This piece joins the underside of a power diode to its terminal, on top of an insulating alumina tile of 53 x 19 mm. Measure x along the tile from its centre.

- A 14 mm square plate under the diode is soldered on at x = −5.2.
- The terminal's foot is soldered on from x = −24.7 to −16.2 and is 15 mm wide.
- The other pole's conductor starts at x = 6.0. Up to 1,600 V stands between the two.
- An earthed plate lies under the tile and reaches beyond its edges; the test voltage to it is 2,500 V AC.
- The tile's lower face carries copper of 50 x 16 mm, 0.3 mm thick. The tile must not bow when it is furnace brazed.

110 A flows continuously, and all of it sits under silicone gel. We need 100,000 a year.

Copper ETP foil, 0.3 mm thick, matches the copper on the tile's other face, so the two pull about equally as the braze cools.

The island is 28 x 16 mm and runs from x = −25 to 3. That carries both soldered pieces and leaves 1.5 mm of bare tile at three edges. The fourth edge stays 3 mm from the other pole, or 0.53 kV/mm under gel at 1,600 V.

The section looks thin: 110 A in 16 x 0.3 mm is 23 A/mm². But the current crosses only 4 mm of foil between the diode's plate and the terminal's foot. That makes about 15 µΩ and 0.18 W, which goes straight down into the tile.

It is blanked from foil, with 1 mm corner radii, and left bare for brazing.

The part in FreeCAD (millimetres):

```python
"""Cathode island. The origin is the middle of its lower face, at x = -11 from the tile's centre."""

import FreeCAD as App
import Part
from FreeCAD import Vector

tile_size = (53, 19)
tile_border = 1.5
foil_t = 0.3
foil_r = 1
cathode_l = 28
foil_size = (tile_size[0] - 2 * tile_border, tile_size[1] - 2 * tile_border)
cathode_size = (cathode_l, foil_size[1])
size = cathode_size
thickness = foil_t
corner_r = foil_r

flat = Part.makeBox(size[0], size[1], thickness, Vector(-size[0] / 2, -size[1] / 2, 0))
corners = [
    e for e in flat.Edges
    if e.BoundBox.ZLength > thickness / 2 and e.BoundBox.XLength < corner_r and e.BoundBox.YLength < corner_r
]
flat = flat.makeFillet(corner_r, corners)

result = flat
Part.show(result)
```
